This is the front end of a 2 in bore air cylinder, 63.5 mm square to NFPA. Distances run back from its front face. A rod-guide cartridge enters from the front: body 42.81 mm, flange 47.6 by 3.0 mm, tail 38.1 mm across ending at 25.4. Its flange must stand 0.04 mm proud, to be clamped by a plate with four 5/16-24 screws reaching 12.1 mm in. Four 5/16-24 tie rods enter 15.9 mm from behind, each pulling 7.6 kN; both sets lie on a 46.7 mm square. The tube, 50.8 mm bore, seats at 38.1 and seals with a 1.78 mm O-ring. A 3/8 NPTF fitting enters the top at 25.4. Side lugs, 12.7 mm thick and 101.6 mm overall, take 3/8 in bolts in 7/16 in holes, 82.55 mm apart at 9.5; their base is 31.75 mm below the axis. Air reaches 17.2 bar, from -23 to 74 °C. The yearly need is 1,200.

The head joins everything at the front, so I want its faces and bores cut from one solid. At 1,200 a year that means milling 6061-T6 bar in three set-ups, then black anodising. The lugs are part of the block, with a 1.5 mm radius at their roots.

Screws and tie rods share four through holes, drilled 6.9 mm and tapped from both ends. About 6.7 mm stays unthreaded between them, so neither can run into the other. The tie rods get two diameters of thread.

The counterbore is 2.96 mm deep, which leaves the 3.0 mm flange proud by 0.04. Behind it the 42.86 mm bore opens with a 20° lead-in, 1.9 mm long, so the cartridge's O-ring enters uncut. The port breaks into this bore beside the narrower tail, where a 2.4 mm gap all round lets air pass.

A 50.72 mm spigot, 5.2 mm long, centres the tube. Its O-ring groove is 1.4 mm deep to the tube's bore, a squeeze of about a fifth.

The model, in build123d:

```python
"""Small head."""

from collections import namedtuple
from math import radians, tan
from types import SimpleNamespace
from build123d import *

Thread = namedtuple("Thread", "name d pitch drill")
UNF_10 = Thread("10-32", 0.19 * IN, IN / 32, 4.05)
UNF_1_4 = Thread("1/4-28", IN / 4, IN / 28, 5.5)
UNF_5_16 = Thread("5/16-24", 5 / 16 * IN, IN / 24, 6.9)
UNF_3_8 = Thread("3/8-24", 3 / 8 * IN, IN / 24, 8.5)
UNF_1_2 = Thread("1/2-20", IN / 2, IN / 20, 11.5)
UNC_1_2 = Thread("1/2-13", IN / 2, IN / 13, 10.8)
PORT = Thread("3/8-18 NPSF", 16.75, IN / 18, 14.9)
EDGE = 0.3  # broken edges and hole mouths
CORNER = 0.6  # radius of the long edges
PILOT_ANGLE, SEAL_ANGLE = 30, 20  # to the axis: lead-ins for metal, and those that a seal passes
DRILL_POINT = 118
TAP_PAST = 1.6  # pitches of thread past a screw's tip, and of drilled hole past the thread
PORT_DEPTH = 0.75 * IN  # of the tap's tip
PASSAGE_D = 9.5
SPIGOT, SPIGOT_PLAY = 5.2, 0.08
SPIGOT_RIM, RECESS = 5.0, 1.5  # the ring round each spigot's recess, and that recess's depth in the head
END_GROOVE_AT = 1.8
END_GROOVE_W = 2.4
END_GROOVE_DEPTH = 1.4
SEAL_LEAD_IN = 0.7  # radial, on each bore and rod that a seal enters, and wider than the free seal
TIE_TIP = 1.6  # past the nut
LUG_SPAN, LUG_T, LUG_PITCH, LUG_HOLE_D, LUG_HOLE_IN = 4 * IN, IN / 2, 3.25 * IN, 11.1, 3 / 8 * IN
LUG_FILLET = 1.5
MOUNT = UNC_1_2
MOUNT_PITCH = 1.5 * IN
MOUNT_AT = 17 / 16 * IN
MOUNT_SPAN = 2.625 * IN
HEAD_MOUNT_DEPTH = IN / 2  # short of the bushing's bore
BUMPER_T, BUMPER_TRAVEL = 5.0, 1.4  # their sheet, and how far they can give before the piston meets a spigot
RING_LIP = 1.2
BOSS_PLAY = 1.5  # on diameter: the piston's rear boss passes the lip, and lands on the ring
BUSH_FLANGE, BUSH_FLANGE_T = 3 / 32 * IN, 3.0
BUSH_FLANGE_PLAY = 0.6
BUSH_NIP = 0.04  # the flange stands so far above the head: the screws spring the retaining plate over it, and clamp it
RETAINER_UNDER = 0.2  # the plate is so much smaller than the head, and clears the machine's bed
BUSH_GROOVE_DEPTH = 2.05
FLAT_HEAD_ANGLE, FLAT_HEAD_SUNK = 82, 0.1  # ASME B18.3; the cone lies so far under the face, and the head's rim stands above it
ROD_SEAT = 5.0
PISTON_PLAY, PISTON_LAND = 0.5, 1.5  # in the tube, and ahead of the T-seal
T_GROOVE_W, T_GROOVE_DEPTH = 0.187 * IN, 0.121 * IN  # gland of a 1/8 in piston T-seal, as for AS568-224 and -234
BAND_T, BAND_PLAY, BAND_END_PLAY = IN / 16, 0.12, 0.2
MAGNET_T = 2.3
MAGNET_PLAY = 0.15
SLOT_W, SLOT_PAST = IN / 8, 3.0  # clamp slots, and how far they run past the rod
SLIT_W = 1.2
CLAMP_SUNK = 0.4
SMALL = SimpleNamespace(
    name="Small", lugs=True, place=(0, 0), roll=180, nuts_turned=(30, 0, 0, 30), payload_kg=5,
    bore=2 * IN, stroke=4.25 * IN, base_length=3.625 * IN,
    side=2.5 * IN, head_t=1.5 * IN, cap_t=1 * IN, retainer_t=3 / 8 * IN, head_port=1 * IN, cap_port=9 / 16 * IN,
    tie=UNF_5_16, tie_pitch=1.84 * IN, nut_af=IN / 2, nut_h=17 / 64 * IN,
    screw_head_d=15.5, screw_head_h=0.198 * IN, screw_key=3 / 16 * IN,
    tie_in=5 / 8 * IN, tie_hole_d=8.5, screw_l=7 / 8 * IN, screw_key_depth=3.4,
    stud=UNF_3_8, stud_l=11 / 16 * IN, air_bore=4, close=0.012, guide_over=0.01,
    rod_d=IN / 2, rod_pitch=0.86 * IN, bush_d=27 / 16 * IN,
    bush_flats=1.125 * IN, bush_tail_d=1.5 * IN, wiper_h=2.5, band_w=IN / 4,
    end_ring=("032", 1.864 * IN), bush_ring=("128", 1.487 * IN),  # AS568 dash number and bore
    plate_side=2 * IN, plate_t=1 * IN, plate_at=7 / 8 * IN,
    corner=UNF_1_4, corner_pitch=1.43 * IN, centre=UNF_5_16, centre_pitch=1.19 * IN,
    centre_depth=8.0,  # blind from each face, to clear the clamp screw
    clamp=UNF_10, clamp_at=10.6, clamp_side=-1, clamp_head_d=5 / 16 * IN, clamp_cbore_d=8.4, clamp_key=5 / 32 * IN,
    clamp_l=1.75 * IN, clamp_thread_l=7 / 8 * IN, clamp_hole_d=5.1)
LARGE = SimpleNamespace(
    name="Large", lugs=False, place=(162, 138), roll=90, nuts_turned=(0, 0, 0, 0), payload_kg=12,
    bore=3.25 * IN, stroke=4 * IN, base_length=4.25 * IN,
    side=3.75 * IN, head_t=1.75 * IN, cap_t=1.25 * IN, retainer_t=5 / 8 * IN, head_port=19 / 16 * IN, cap_port=0.75 * IN,
    tie=UNF_3_8, tie_pitch=2.76 * IN,
    screw_head_d=18.5, screw_head_h=0.234 * IN, screw_key=7 / 32 * IN,
    tie_in=0.75 * IN, tie_hole_d=10.1, nut_af=9 / 16 * IN, nut_h=21 / 64 * IN, screw_l=1.25 * IN, screw_key_depth=4.0,
    stud=UNF_1_2, stud_l=7 / 8 * IN, air_bore=6, close=0.014, guide_over=0.02,
    rod_d=0.75 * IN, rod_pitch=1.25 * IN,
    bush_d=2.5 * IN, bush_flats=1.625 * IN, bush_tail_d=2.25 * IN, wiper_h=3.2, band_w=3 / 8 * IN,
    end_ring=("041", 2.989 * IN), bush_ring=("141", 2.3 * IN),  # AS568 dash number and bore
    plate_side=3.25 * IN, plate_t=1.25 * IN, plate_at=1.125 * IN,
    corner=UNF_3_8, corner_pitch=1.82 * IN, centre=UNF_1_2, centre_pitch=1.96 * IN,
    centre_depth=None,  # tapped through
    clamp=UNF_1_4, clamp_at=35.4, clamp_side=1, clamp_head_d=3 / 8 * IN, clamp_cbore_d=10.0, clamp_key=3 / 16 * IN,
    clamp_l=2.5 * IN, clamp_thread_l=1 * IN, clamp_hole_d=6.6)
PISTON_STOP = SPIGOT + BUMPER_TRAVEL  # from either end of the tube to the piston, when its bumper touches
FLANGE_SEAT = BUSH_FLANGE_T - BUSH_NIP  # depth of the head's counterbore
for c in (SMALL, LARGE):  # sizes that follow from those above
    c.tube_l = c.base_length + c.stroke - c.head_t - c.cap_t
    c.spigot_d = c.bore - SPIGOT_PLAY
    c.recess_d = c.spigot_d - 2 * SPIGOT_RIM
    c.lip_d = c.recess_d - 2 * RING_LIP
    c.boss_d = c.lip_d - BOSS_PLAY
    c.end_root_d = c.bore - 2 * END_GROOVE_DEPTH
    c.cap_mount_at = MOUNT_AT + MOUNT_SPAN + c.stroke - c.head_t - c.tube_l
    c.retainer_side = c.side - RETAINER_UNDER
    c.screw_rim = c.screw_head_h - (c.screw_head_d - c.tie.d) / 2 / tan(radians(FLAT_HEAD_ANGLE / 2))
    c.screw_top = c.retainer_t - FLAT_HEAD_SUNK + c.screw_rim
    c.screw_in = c.screw_l - c.screw_top
    c.countersink_d = c.screw_head_d + 2 * FLAT_HEAD_SUNK * tan(radians(FLAT_HEAD_ANGLE / 2))
    c.tie_d = round(c.tie.d - 0.65 * c.tie.pitch, 2)  # the shank is the blank that the threads are rolled on
    c.tie_l = c.tie_in + c.tube_l + c.cap_t + c.nut_h + TIE_TIP
    c.tie_thread_l = c.tie_in + 3 * c.tie.pitch
    c.pocket_depth = c.cap_port + PASSAGE_D / 2 + 1
    c.flange_d = c.bush_d + 2 * BUSH_FLANGE
    c.bush_root_d = c.bush_d - 2 * BUSH_GROOVE_DEPTH
    c.guide_d = c.rod_d + c.guide_over
    c.bush_body_l = c.head_port - PORT.d / 2 - 1
    c.piston_d = c.bore - PISTON_PLAY
    c.piston_t = c.tube_l - c.stroke - 2 * PISTON_STOP  # at the rim
    c.hub_l = PISTON_STOP + c.head_t + BUSH_NIP - c.head_port - BUMPER_T  # so that its bumper meets the bushing's tail
    c.piston_l = c.piston_t + c.hub_l
    c.hub_d = c.bush_tail_d
    c.t_root_d = c.bore - 2 * T_GROOVE_DEPTH
    c.t_at = c.piston_t - PISTON_LAND - T_GROOVE_W / 2
    c.band_root_d = c.bore - BAND_PLAY - 2 * BAND_T
    c.band_groove_w = c.band_w + BAND_END_PLAY
    c.band_at = (c.t_at - T_GROOVE_W / 2) / 2
    c.magnet_root_d = c.band_root_d - 2 * (MAGNET_T + MAGNET_PLAY)
    c.stud_depth = ROD_SEAT + c.stud_l + TAP_PAST * c.stud.pitch
    c.relief_d = c.stud.d - 1.4 * c.stud.pitch
    c.rod_l = c.plate_at + c.plate_t + c.head_t + PISTON_STOP + c.stroke - c.hub_l + ROD_SEAT  # shoulder to tool face
    c.slot_end = c.rod_d / 2 + SLOT_PAST
    c.slit_at = c.slot_end - SLIT_W / 2
    c.clamp_seat = c.plate_side / 2 - c.clamp.d - CLAMP_SUNK
    c.jaw_at = (c.rod_pitch + SLOT_W) / 2
BELOW = (Align.CENTER, Align.CENTER, Align.MAX)


def square_pattern(pitch):
    """Four places on a square, anticlockwise."""
    return [(x * pitch / 2, y * pitch / 2) for x, y in ((1, 1), (-1, 1), (-1, -1), (1, -1))]


def front(z):
    """The work plane of a face that looks toward the tool."""
    return Plane.XY.offset(z)


def rear(z):
    """The work plane of a face that looks away from the tool."""
    return Plane((0, 0, z), x_dir=(1, 0, 0), z_dir=(0, 0, -1))


def flank(x, y, z, way=1):
    """The work plane of a hole in a face that looks along Y."""
    return Plane((x, y, z), x_dir=(1, 0, 0), z_dir=(0, way, 0))


def lead(radial, angle=PILOT_ANGLE):
    """Length of a lead-in."""
    return radial / tan(radians(angle))


def point(d):
    """Length of a drill's point."""
    return d / 2 / tan(radians(DRILL_POINT / 2))


def half_section(*corners):
    """A section to revolve about Z, through (radius, z) corners."""
    with BuildSketch(Plane.XZ) as section:
        Polygon(*corners, align=None)
    return section.sketch


def plain_hole(d, depth, mouth=0.0, mouth_depth=None):
    """A flat-bottomed hole at the current locations, with a chamfered mouth."""
    Cylinder(d / 2, depth, align=BELOW, mode=Mode.SUBTRACT)
    if mouth:
        Cone(d / 2, d / 2 + mouth, mouth_depth or mouth, align=BELOW, mode=Mode.SUBTRACT)


def drilled_hole(d, depth):
    """A blind hole that ends in the drill's point."""
    plain_hole(d, depth)
    with Locations((0, 0, -depth)):
        Cone(0, d / 2, point(d), align=BELOW, mode=Mode.SUBTRACT)


def tapped_hole(thread, depth):
    """A blind thread, with the tap drill's run-out beneath it."""
    plain_hole(thread.d, depth, EDGE)
    drilled_hole(thread.drill, depth + TAP_PAST * thread.pitch)


def block_outline(c):
    """The square of head and cap, with the side lugs of the small unit."""
    half = c.side / 2
    with BuildSketch() as outline:
        Rectangle(c.side, c.side)
        if c.lugs:
            with Locations((0, LUG_T / 2 - half)):
                Rectangle(LUG_SPAN, LUG_T)
        roots = [v for v in outline.vertices() if abs(abs(v.X) - half) < 0.01 and abs(v.Y) < half - 0.01]
        fillet([v for v in outline.vertices() if v not in roots], CORNER)
        if roots:
            fillet([v for v in outline.vertices() if abs(abs(v.X) - half) < 0.01 and abs(v.Y + half - LUG_T) < 0.01], LUG_FILLET)
    return outline.sketch


def end_edges(part):
    """The outlines of a prism's two end faces."""
    ends = part.faces().filter_by(Plane.XY).sort_by(Axis.Z)
    return ends[0].outer_wire().edges() + ends[-1].outer_wire().edges()


def spigot(c, z, way):
    """Centres the tube, and carries the O-ring that seals in its bore"""
    r, root, lip = c.spigot_d / 2, c.end_root_d / 2, END_GROOVE_AT + END_GROOVE_W
    corners = [(0, 0), (r, 0), (r, END_GROOVE_AT), (root, END_GROOVE_AT), (root, lip), (r, lip), (r, SPIGOT - EDGE), (r - EDGE, SPIGOT), (0, SPIGOT)]
    revolve(half_section(*[(x, z + way * height) for x, height in corners]), Axis.Z)


def lug_holes(c, z):
    with Locations(*[flank(way * LUG_PITCH / 2, LUG_T - c.side / 2, z) for way in (1, -1)]):
        plain_hole(LUG_HOLE_D, LUG_T, EDGE)


def mount_holes(c, z, depth):
    """NFPA MS4, in the underside"""
    with Locations(*[flank(way * MOUNT_PITCH / 2, -c.side / 2, z, -1) for way in (1, -1)]):
        tapped_hole(MOUNT, depth)


c = SMALL

with BuildPart() as part:
    extrude(block_outline(c), amount=-c.head_t)
    chamfer(end_edges(part), EDGE)
    spigot(c, -c.head_t, -1)
    with Locations(rear(-c.head_t)), Locations(*square_pattern(c.tie_pitch)):
        plain_hole(c.tie.drill, c.head_t)
        plain_hole(c.tie.d, c.tie_in + TAP_PAST * c.tie.pitch, EDGE)
    with Locations(*square_pattern(c.tie_pitch)):
        plain_hole(c.tie.d, c.screw_in + TAP_PAST * c.tie.pitch, EDGE)
    plain_hole(c.flange_d + BUSH_FLANGE_PLAY, FLANGE_SEAT)
    with Locations(front(-FLANGE_SEAT)):
        plain_hole(c.bush_d, c.head_t + SPIGOT, SEAL_LEAD_IN, lead(SEAL_LEAD_IN, SEAL_ANGLE))
    if c.recess_d > c.bush_d:
        with Locations(rear(-c.head_t - SPIGOT)):
            plain_hole(c.recess_d, RECESS)
    with Locations(flank(0, c.side / 2, -c.head_port)):  # 3/8-18 Dryseal
        plain_hole(PORT.d, PORT_DEPTH, EDGE)
    if c.lugs:
        lug_holes(c, -LUG_HOLE_IN)
    else:
        mount_holes(c, -MOUNT_AT, HEAD_MOUNT_DEPTH)

result = part.part
```
